The elbow reducer of a robot has a hollow input sleeve, so that cables can pass through. A motor beside it must turn that sleeve 3.5 times slower than itself.

Axial sizes run from the sleeve's end, away from the reducer.
- Sleeve: 84 mm outside, 56 mm bore, six M6 threads on 70 mm in its end.
- Pinion: 20 teeth, module 2.5, 20°, case hardened, at 112.5 mm centres, its teeth from 3 to 23 mm.
- A fixed 50 mm cable tube runs through the middle.
- Housing wall at 25 mm; round room 194 mm across, but only 186 from 22 mm to the wall; the reducer's body ends at −4 mm.
- Pinion torque up to 35 N·m, reversing; this gear turns at up to 1110 rpm, in grease.
- Tooth flanks can't be ground after hardening.
- 400 a year.

3.5 × 20 gives 70 teeth, 180 mm over the tips, which leaves 7 mm all round in the housing, and 3 mm at the last millimetre of the teeth, where the room narrows to 186.

There is no room for a hub behind the teeth, so the gear is a disc screwed to the sleeve's end. A recess 84 mm wide and 3 deep centres it. Its collar reaches back to −3 mm, 1 mm short of the reducer. The M6 heads sink 7 mm into the front face, because only 2 mm remain to the wall.

The screws drive by friction: 6 × 12 kN × 0.15 × 35 mm = 378 N·m, against 35 × 3.5 = 123. No key is needed. The bore is 54 mm, which clears the fixed tube by 2 mm a side.

To match the hardened pinion the gear is 16MnCr5, turned, drilled, hobbed and case hardened. Fitting faces are ground. The flanks aren't, so each tooth is 0.125 mm thin.

CAD program (CadQuery, mm):

```python
"""J3 centre gear."""

import math
import cadquery as cq

LEAD = 0.5  # lead-in chamfer
BACKLASH = 0.05  # of the module, off each tooth: 0.15 to 0.3 a mesh, since the flanks run as they come from the quench
CLEARANCE = 6.6
COUNTERBORE = 11

module, teeth = 2.5, 70
z0, z1 = 3, 23


def polar(r, angle):
    return r * math.cos(math.radians(angle)), r * math.sin(math.radians(angle))


def half_tooth(module, teeth, r):
    """Half the angle that an involute tooth of 20 degrees fills at radius r."""
    pitch, pressure = module * teeth / 2, math.radians(20)
    roll = math.acos(pitch * math.cos(pressure) / r)
    return math.degrees((math.pi / 2 - BACKLASH) * module / (2 * pitch) + math.tan(pressure) - pressure - math.tan(roll) + roll)


outside = [
    (48 - LEAD, -3), (48, -3 + LEAD), (48, z0),
    (90 - LEAD, z0), (90, z0 + LEAD), (90, z1 - LEAD), (90 - LEAD, z1),
]
inside = [
    (42 + LEAD, -3), (42, -3 + LEAD), (42, 0),
    (27 + LEAD, 0), (27, LEAD), (27, z1 - LEAD), (27 + LEAD, z1),
]
blank = (
    cq.Workplane("XZ")
    .polyline(outside + inside[::-1])
    .close()
    .revolve(360, (0, 0, 0), (0, 1, 0))
    .faces(">Z")
    .workplane()
    .polarArray(35, 0, 360, 6)
    .cboreHole(CLEARANCE, COUNTERBORE, 7)
)

pitch = module * teeth / 2
root, tip = pitch - 1.25 * module, pitch + 1.1 * module
rise = [(r, half_tooth(module, teeth, r)) for r in (root, pitch, tip)]
tooth = [(r, -half) for r, half in rise] + rise[::-1] + [(root, 360 / teeth - rise[0][1])]

gaps = cq.Workplane("XY", origin=(0, 0, z0)).circle(tip + 1).moveTo(*polar(*tooth[0]))
for k in range(teeth):
    p = [polar(r, angle + 360 * k / teeth) for r, angle in tooth]
    gaps = gaps.threePointArc(p[1], p[2]).lineTo(*p[3]).threePointArc(p[4], p[5]).lineTo(*p[6])
gaps = gaps.close().extrude(z1 - z0)

result = blank.cut(gaps)
```
